Needed 1,200 times a year, this gear drives one crank of a precision reducer from a central sun of 48 teeth (module 1.75, 20 degrees, shifted +0.25, 9 mm wide) whose axis is 70.875 mm away. It slides onto an 11-tooth crank spline, module 1.25 at 25 degrees and 14.95 mm over the tips, between two circlips 7.5 mm apart, and all three gears must mesh in the same phase with their cranks' throws parallel. The sun is lowered in from above after the planets are fitted; each planet carries 20 N m when speeding up and 39 N m in rare stops, at 780 rpm in grease, and play here reaches the output divided by 52.

The centre distance gives 2 x 70.875 / 1.75 - 48 = 33 teeth, shifted -0.25 to match the sun. Eleven divides 33, so a tooth lines up with every spline groove and the gear is in time whichever way it goes on.

The blank is turned from 16MnCr5, the spline broached, and the teeth hobbed while the gear is held on that spline. Carburising then hardens the flanks.

The teeth are 7 mm wide against the sun's 9 mm, so their whole width can bear. At 20 N m the tooth force is 20 / 0.0289 = 690 N, or about 100 N per millimetre of width. Each tooth is 0.04 mm thin for backlash once hardened; hardening thickens it by 0.02 mm, so it is hobbed 0.06 mm thin. The lands between the spline grooves thicken as much, so the grooves are broached 0.02 mm wider than drawn; otherwise the gear would lose its 0.02 mm of play on the crank and no longer slide on.

Only the upper tooth edges are chamfered all along, because the sun enters from there. A 43 mm hub stands 0.5 mm proud and brings the thickness to the 7.5 mm between the circlips.

CAD program (FreeCAD, mm):

```python
"""Planet gear. A tooth and a spline groove both lie on +x, which times it to the crank's throw."""

import math
import FreeCAD as App
import Part
from FreeCAD import Vector

MODULE = 1.75
PRESSURE_ANGLE = 20
BACKLASH = 0.04  # off each tooth as hardened
TOOTH_CHAMFER = 0.3
ROOT_FILLET = 0.5
PLANET_TEETH, PLANET_SHIFT = 33, -0.25
SPLINE_TEETH = PLANET_TEETH // 3  # a planet is in time whichever way it goes on
SPLINE_MODULE, SPLINE_ANGLE, SPLINE_SHIFT = 1.25, 25, 0.2
SPLINE_D = 14.95
SPLINE_BORE = 12.5
PLANET_W = 7
PLANET_HUB_D, PLANET_HUB_W = 43, 7.5
MOUTH = 0.3  # chamfer at the ends of the bore and at the rims of the tooth tips

Z_AXIS = Vector(0, 0, 1)


def polar(radius, angle, z=0):
    return Vector(radius * math.cos(math.radians(angle)), radius * math.sin(math.radians(angle)), z)


def half_section(*corners):
    """The section of a turned piece from its corners: (diameter, z), or (diameter, z, chamfer)."""
    sharp = [Vector(d / 2, 0, z) for d, z, *_ in corners]
    points = []
    for k, (corner, (_, _, *size)) in enumerate(zip(sharp, corners)):
        if size:
            for neighbour in (sharp[k - 1], sharp[(k + 1) % len(sharp)]):
                points.append(corner + (neighbour - corner).normalize() * size[0])
        else:
            points.append(corner)
    return Part.Face(Part.makePolygon(points + [points[0]]))


def tip_d(teeth, shift):
    return MODULE * (teeth + 2 + 2 * shift)


def root_d(teeth, shift, module=MODULE):
    return module * (teeth - 2.5 + 2 * shift)


def flank(module, teeth, shift, pressure_angle, thinning, inner_d, outer_d, points=5):
    """Radius and angle from the tooth's middle of points up an involute flank."""
    alpha = math.radians(pressure_angle)
    base_r = module * teeth / 2 * math.cos(alpha)
    half = (math.pi / 2 + 2 * shift * math.tan(alpha) - thinning / module) / teeth + math.tan(alpha) - alpha
    radii = [(inner_d + (outer_d - inner_d) * k / (points - 1)) / 2 for k in range(points)]
    rolls = [math.acos(min(base_r / r, 1)) for r in radii]
    return [(r, math.degrees(half - math.tan(roll) + roll)) for r, roll in zip(radii, rolls)]


def spline(points):
    curve = Part.BSplineCurve()
    curve.interpolate(points)
    return curve


def toothed(teeth, side):
    """A toothed outline with one tooth on +x."""
    (inner_r, foot), (outer_r, head) = side[0], side[-1]
    pitch = 360 / teeth
    edges = []
    for middle in (k * pitch for k in range(teeth)):
        edges += [
            spline([polar(r, middle - a) for r, a in side]).toShape(),
            Part.Arc(polar(outer_r, middle - head), polar(outer_r, middle), polar(outer_r, middle + head)).toShape(),
            spline([polar(r, middle + a) for r, a in side]).toShape(),
            Part.Arc(polar(inner_r, middle + foot), polar(inner_r, middle + pitch / 2),
                     polar(inner_r, middle + pitch - foot)).toShape(),
        ]
    return Part.Face(Part.Wire(edges))


def rounded_flank(points, root_r, radius, turn):
    """A flank cut short at its root fillet, the fillet, and the fillet's end on the root circle.

    The gap lies to the left of the flank if turn is 1, to the right if it is -1.
    """
    curve = spline(points)
    edge = curve.toShape()

    def centre_at(u):
        along = edge.tangentAt(u)
        return edge.valueAt(u) + Vector(-along.y, along.x, 0) * (turn * radius)

    # the fillet's centre is one radius from the flank and one radius from the root circle
    low, high = curve.FirstParameter, curve.LastParameter
    for _ in range(60):
        u = (low + high) / 2
        centre = centre_at(u)
        if math.hypot(centre.x, centre.y) < root_r + radius:
            low = u
        else:
            high = u
    centre = centre_at(u)
    start = edge.valueAt(u)
    scale = root_r / math.hypot(centre.x, centre.y)
    end = Vector(centre.x * scale, centre.y * scale, centre.z)
    middle = centre + (start + end - centre * 2).normalize() * radius
    return curve.toShape(u, curve.LastParameter), Part.Arc(start, middle, end).toShape(), end


def tooth_gap(teeth, side, z, root_fillet):
    """The gap that follows the tooth on +x, at height z."""
    pitch = 360 / teeth
    root_r = side[0][0]
    left, right = [polar(r, a, z) for r, a in side], [polar(r, pitch - a, z) for r, a in side]
    left_flank, left_fillet, left_end = rounded_flank(left, root_r, root_fillet, 1)
    right_flank, right_fillet, right_end = rounded_flank(right, root_r, root_fillet, -1)
    return Part.Wire([
        left_flank,
        Part.LineSegment(left[-1], right[-1]).toShape(),
        right_flank,
        right_fillet,
        Part.Arc(right_end, polar(root_r, pitch / 2, z), left_end).toShape(),
        left_fillet,
    ])


def spur_flank(teeth, shift, back=0):
    """A flank of a spur gear from its root to past its tip, set back into the tooth."""
    return flank(MODULE, teeth, shift, PRESSURE_ANGLE, BACKLASH + 2 * back / math.cos(math.radians(PRESSURE_ANGLE)), root_d(teeth, shift) - 2 * back, tip_d(teeth, shift) + 0.4)


def chamfered_gap(teeth, shift, width):
    """One gap of a spur gear that lies on z = 0, chamfered all along its upper edge."""
    side, opened = spur_flank(teeth, shift), spur_flank(teeth, shift, 2 * TOOTH_CHAMFER)
    return Part.makeLoft([
        tooth_gap(teeth, side, -1, ROOT_FILLET),
        tooth_gap(teeth, side, width - TOOTH_CHAMFER, ROOT_FILLET),
        tooth_gap(teeth, opened, width + TOOTH_CHAMFER, ROOT_FILLET + TOOTH_CHAMFER),
    ], True, True)


def spline_flank(thinning, inner_d, outer_d):
    return flank(SPLINE_MODULE, SPLINE_TEETH, SPLINE_SHIFT, SPLINE_ANGLE, thinning, inner_d, outer_d)


def spline_groove():
    """A flank of a groove in the planet's bore."""
    return spline_flank(0, SPLINE_BORE - 0.2, SPLINE_D + 0.3)


tip = tip_d(PLANET_TEETH, PLANET_SHIFT)
section = half_section(
    (SPLINE_BORE, 0, MOUTH), (tip, 0, MOUTH), (tip, PLANET_W, MOUTH), (PLANET_HUB_D + 2 * (PLANET_HUB_W - PLANET_W), PLANET_W),
    (PLANET_HUB_D, PLANET_HUB_W), (SPLINE_BORE, PLANET_HUB_W, MOUTH))
# half a pitch round, so that the seam of the turned faces falls in a gap and in a groove
section.rotate(Vector(0, 0, 0), Z_AXIS, 180 / PLANET_TEETH)
planet = section.revolve(Vector(0, 0, 0), Z_AXIS, 360)
gap = chamfered_gap(PLANET_TEETH, PLANET_SHIFT, PLANET_W)
planet = planet.cut([gap.rotated(Vector(0, 0, 0), Z_AXIS, k * 360 / PLANET_TEETH) for k in range(PLANET_TEETH)])
planet = planet.cut(toothed(SPLINE_TEETH, spline_groove()).extrude(Vector(0, 0, PLANET_HUB_W)))

result = planet
Part.show(result)
```
